- Closes the rear of a servo motor. Datum: front face and axis; cable side at 90 degrees, counted counter-clockwise as seen from behind.
- Front: spigot 74.57 mm, 5.5 mm long, plus a 1 mm O-ring; stator 72 mm across, to 15.4 mm; behind it a connection board 67 mm across, its wire ends to 24.8 mm; 3 mm dowel at radius 41, 33 degrees.
- Bearing 47 x 9 mm at 29 to 38 mm, sliding; behind it springs and shim, 3.9 mm high, push 270 N. A 30 mm shaft passes.
- Rear cover: face at 38.5 mm, 70 mm bore. At radius 41: its four M3 from 33 degrees, four M4 tie screws from 57. Tool paths, 10 mm wide, stay clear at ±33.5, ±33.5.
- Encoder board at 49 mm: M3 at radius 29.5; 135, 235 and 335 degrees.
- Cable cover 40 mm above the axis: opening 17 x 9 mm centred at 16 mm; M3 at ±12.5, 8.5 mm.
- Motor plug, 12.5 mm wide, at radius 29.7, 39 degrees: reachable from behind. Its socket, 14.5 x 5 mm, stands to 32.8 mm.
- Earth connection; 85 C; 600 yearly.

So many features on one cup suit a casting, and 600 a year suits sand: A356, cast open end up, with 1 degree of draft outside and 2 inside, then machined in three set-ups.

The bearing seat starts at 27.5 mm. As the bracket slides on, the seat takes the bearing, past both chamfers, 0.4 mm before the 72.4 mm room reaches the stator, so the bearing centres it. The seat's floor leaves 2.6 mm of metal behind the shim.

A curved passage, 7.2 mm wide, runs through the web from 26 to 90 degrees. It takes the motor's lead and leaves its plug open to a finger. It also leaves only 1.4 mm to the rear spigot's outside.

Three posts rise 4.5 mm from the web to the encoder board. The earth screw gets a seat milled 1.5 mm deep, so that its terminal meets bare metal. The cable cover's screw holes are blind, so none leads past its seal; some 0.7 mm of metal is left below them.

CAD program (build123d, mm):

```python
"""Rear bracket. The part's z = 0 is its front face; Z points to the rear, Y to the cable side.

A name that ends in _Z is a distance behind the motor's mounting face, which lies 52.5 mm ahead of that front face.
"""

import math
from build123d import *

W = 80
BRACKET_Z = 52.5
COVER_Z = 91
SCOOP_AT = 28
SCOOP_R = 6.5
EDGE_R = 3
DRAFT, POCKET_DRAFT, CAST_R = 1, 2, 2  # of the sand castings
LEAD_IN = 0.3
REGISTER_D = 74.6
GLAND_DEEP = 0.8
REAR_SPIGOT_L = 5.5
COVER_REGISTER_D = 70
COVER_SPIGOT_L = 6
COVER_PLAY = 0.06
COVER_LEAD_IN = 0.8
LOBE_R, TIE_ANGLE, COVER_SCREW_ANGLE = 41, 57, 33  # screws run in the lobes beside the scoops
TIE_HOLE = 4.5
DOWEL_HOLE = 3.2
DOWEL_DEEP = 4.5
COVER_THREAD = 7
PITCH = {3: 0.5, 4: 0.7}  # ISO 261 coarse
RUN_OUT = 2  # pitches of plain hole under a blind thread
REAR_BEARING, REAR_BEARING_Z = (30, 47, 9), 81.5  # 6906
WAVE_T = 0.6
WAVE_HIGH = 2.2
WAVES = 3  # nested, they push the shaft forward with 270 N: under full thrust the front bearing keeps 120 N
SHIM_T = 0.5
BRACKET_W = 79.8
BRACKET_ROOM_D, BRACKET_CAST_D, BRACKET_BOSS_D, BRACKET_WEB_Z, BRACKET_HOLE = 72.4, 70, 55, 89, 38
BRACKET_BOSS_Z, SEAT_LEAD_IN = 80, 0.5  # the seat takes the rear bearing, and so centres the bracket, before its room meets the stack
POST_R = 29.5
POST_ANGLES = (135, 235, 335)
POST_D = 7
POST_Z = 101.5
POST_THREAD = 7.2
PASSAGE_R, PASSAGE_W, PASSAGE_ANGLES = 30, 7.2, (26, 90)  # through the web, for the motor's lead and its plug
EARTH_R, EARTH_ANGLE, EARTH_DEEP = 29.5, 208, 10
EARTH_WIRE_R, EARTH_WIRE_ANGLE, EARTH_WIRE_HOLE = 30.3, 156, 6.5  # passes the ring terminal
EARTH_SPOT, EARTH_SPOT_DEEP, EARTH_SPOT_L, EARTH_WAY = 8, 1.5, 13, 108  # a bare seat for the ring terminal, under the cast skin
EAR_THREAD = 4
EAR_RUN_OUT = 1.6
BLOCK_Z = 44.5
BLOCK_SEAT = W / 2
BLOCK_PLAN = [(12, 0), (17.5, 3.5), (17.5, 23.5), (9.5, 31.5)]
BLOCK_SCREW = (12.5, 16.5)
BLOCK_WINDOW = (17, 9, 24)
WINDOW_R, WINDOW_DEEP, PAD_MARGIN = 2.5, 9, 0.7
BASE = (Align.CENTER, Align.CENTER, Align.MIN)
HANGING = (Align.CENTER, Align.CENTER, Align.MAX)
CUT = Mode.SUBTRACT


def polar(radius, angle):
    return radius * math.cos(math.radians(angle)), radius * math.sin(math.radians(angle))


def slope(angle):
    return math.tan(math.radians(angle))


def circle_of(radius, count, start=0):
    return [polar(radius, start + k * 360 / count) for k in range(count)]


def both_sides(half):
    return [*half, *[(-x, y) for x, y in reversed(half)]]


TIE_POINTS = circle_of(LOBE_R, 4, TIE_ANGLE)
COVER_POINTS = circle_of(LOBE_R, 4, COVER_SCREW_ANGLE)
DOWEL_POINT = COVER_POINTS[0]
POST_POINTS = [polar(POST_R, angle) for angle in POST_ANGLES]
EARTH_POINT, EARTH_WIRE_POINT = polar(EARTH_R, EARTH_ANGLE), polar(EARTH_WIRE_R, EARTH_WIRE_ANGLE)
WAVE_Z = REAR_BEARING_Z + REAR_BEARING[2]
SHIM_Z = WAVE_Z + WAVE_HIGH + (WAVES - 1) * WAVE_T
REAR_FLOOR_Z = SHIM_Z + SHIM_T
WEB_BACK_Z = COVER_Z + COVER_SPIGOT_L
REAR_GLAND_Z = BRACKET_Z + REAR_SPIGOT_L + GLAND_DEEP


def turned(profile):
    """Revolves a closed profile of (diameter, z) about Z."""
    with BuildSketch(Plane.XZ) as section:
        Polygon(*[(d / 2, z) for d, z in profile], align=None)
    return revolve(section.sketch, Axis.Z, mode=Mode.PRIVATE)


def mouth(d, z, inward, size=LEAD_IN):
    """Two profile points: the lead-in chamfer of a bore that opens at z; inward is +1 or -1 along Z."""
    return [(d + 2 * size, z), (d, z + inward * size)]


def tip(d, z, inward, size=LEAD_IN):
    """Two profile points: the chamfer of a shaft's end at z."""
    return [(d - 2 * size, z), (d, z + inward * size)]


def drilled(d, deep, mouth_chamfer=0.0):
    """A blind hole down from z = 0, with the point of a 140 degree drill."""
    top = mouth(d, 0, -1, mouth_chamfer) if mouth_chamfer else [(d, 0)]
    return turned([(0, 0), *top, (d, -deep), (0, -deep - d / 2 * slope(20))])


def tapped(d, thread, run_out=RUN_OUT):
    """A blind tapped hole down from z = 0."""
    core, deep = d - PITCH[d], thread + run_out * PITCH[d]
    return turned([(0, 0), *mouth(d, 0, -1, 0.2), (d, -thread), (core, -thread), (core, -deep), (0, -deep - core / 2 * slope(20))])


def facing_front(points, z):
    """Places for holes that are drilled from the front into a face at z."""
    return [Location((x, y, z), (180, 0, 0)) for x, y in points]


def facing_rear(points, z):
    return [Location((x, y, z)) for x, y in points]


def top_plane(height, z):
    """The seat of a cable cover: X across, Y to the rear, Z up."""
    return Plane((0, height, z), x_dir=(-1, 0, 0), z_dir=(0, 1, 0))


def body_outline(width):
    """The square section with its four scoops."""
    with BuildSketch() as outline:
        Rectangle(width, width)
        with GridLocations(W, W, 2, 2):
            RectangleRounded(W - 2 * SCOOP_AT, W - 2 * SCOOP_AT, SCOOP_R, mode=CUT)
        fillet([v for v in outline.vertices() if max(abs(v.X), abs(v.Y)) > width / 2 - 0.01], EDGE_R)
    return outline.sketch


def drafted_body(width, length, ahead=0.0, behind=0.0):
    """A casting's outside, widest at z = 0, with machining stock ahead of and behind its faces."""
    with BuildPart() as body:
        extrude(body_outline(width), length + behind, taper=DRAFT)
        if ahead:
            extrude(body_outline(width), -ahead, taper=-DRAFT)
    return body.part


def seat_pad(half_width, length, height):
    """The raised seat of a cable cover, from a casting's front face."""
    with BuildPart() as pad:
        with BuildSketch():
            with Locations((0, height)):
                Rectangle(2 * half_width, 2.5, align=(Align.CENTER, Align.MAX))
        extrude(amount=length)
    return pad.part


def cable_exit(screw, window):
    """The window and two tapped holes under a cable cover, in that cover's coordinates."""
    with BuildPart() as cutter:
        with BuildSketch():
            with Locations((0, window[2])):
                RectangleRounded(*window[:2], WINDOW_R)
        extrude(amount=-WINDOW_DEEP)
        with Locations(*both_sides([screw])):
            add(tapped(3, EAR_THREAD, EAR_RUN_OUT))
    return cutter.part


def cast_pocket(outer_d, boss_d, boss_z, floor_z, start=0.0):
    """The room inside a cup-shaped casting, outer_d across at z = 0, round a boss that rises from its floor."""
    lean = 2 * slope(POCKET_DRAFT)
    with BuildSketch(Plane.XZ) as section:
        Polygon(*[(d / 2, z) for d, z in [(0, start), (outer_d - lean * start, start), (outer_d - lean * floor_z, floor_z),
                                          (boss_d + lean * (floor_z - boss_z), floor_z), (boss_d, boss_z), (0, boss_z)]], align=None)
        fillet(section.vertices().group_by(Axis.Y)[-1], CAST_R)
    return revolve(section.sketch, Axis.Z, mode=Mode.PRIVATE)


BLOCK_PAD = (BLOCK_PLAN[1][0] + PAD_MARGIN, BLOCK_Z + BLOCK_PLAN[-1][1] + PAD_MARGIN - BRACKET_Z)

length, back, seat, floor, gland = (z - BRACKET_Z for z in (COVER_Z, WEB_BACK_Z, BRACKET_BOSS_Z, REAR_FLOOR_Z, REAR_GLAND_Z))
bearing_d, post_top = REAR_BEARING[1], POST_Z - BRACKET_Z
with BuildPart() as bracket:
    add(drafted_body(BRACKET_W, length))
    add(seat_pad(*BLOCK_PAD, BLOCK_SEAT))
    # The cover's spigot, and three posts for the encoder board
    add(turned([(0, length), (COVER_REGISTER_D - COVER_PLAY, length), *tip(COVER_REGISTER_D - COVER_PLAY, back, -1, COVER_LEAD_IN)[::-1], (0, back)]))
    with Locations(*facing_rear(POST_POINTS, back)):
        Cylinder(POST_D / 2, post_top - back, align=BASE)
    # Register with its O-ring gland, room for the stator, and the seat in which the rear bearing slides
    add(cast_pocket(BRACKET_CAST_D, BRACKET_BOSS_D, seat, BRACKET_WEB_Z - BRACKET_Z), mode=CUT)
    add(turned([(0, 0), *mouth(REGISTER_D, 0, 1), (REGISTER_D, gland), (BRACKET_ROOM_D, gland), (BRACKET_ROOM_D, seat),
                *mouth(bearing_d, seat, 1, SEAT_LEAD_IN), (bearing_d, floor), (BRACKET_HOLE, floor), (BRACKET_HOLE, back), (0, back)]), mode=CUT)
    with Locations(top_plane(BLOCK_SEAT, BLOCK_Z - BRACKET_Z)):
        add(cable_exit(BLOCK_SCREW, BLOCK_WINDOW), mode=CUT)
    with Locations(*TIE_POINTS):
        Cylinder(TIE_HOLE / 2, length, align=BASE, mode=CUT)
    with Locations(*facing_front([DOWEL_POINT], 0)):
        add(drilled(DOWEL_HOLE, DOWEL_DEEP, LEAD_IN), mode=CUT)
    with Locations(*facing_rear(COVER_POINTS, length)):
        add(tapped(3, COVER_THREAD), mode=CUT)
    with Locations(*facing_rear(POST_POINTS, post_top)):
        add(tapped(3, POST_THREAD), mode=CUT)
    with BuildSketch(Plane.XY.offset(back)):
        with Locations(Location(EARTH_POINT, EARTH_WAY)):
            SlotCenterPoint((EARTH_SPOT_L / 2, 0), (0, 0), EARTH_SPOT)
    extrude(amount=-EARTH_SPOT_DEEP, mode=CUT)
    with Locations((*EARTH_POINT, back)):
        Cylinder(3 / 2, EARTH_DEEP, align=HANGING, mode=CUT)
    with Locations((*EARTH_WIRE_POINT, back)):
        Cylinder(EARTH_WIRE_HOLE / 2, back - seat, align=HANGING, mode=CUT)
    with BuildSketch(Plane.XY.offset(back)):
        first, last = PASSAGE_ANGLES
        SlotArc(Edge.make_circle(PASSAGE_R, start_angle=first, end_angle=last), PASSAGE_W)
    extrude(amount=back - seat, dir=(0, 0, -1), mode=CUT)

result = bracket.part
```
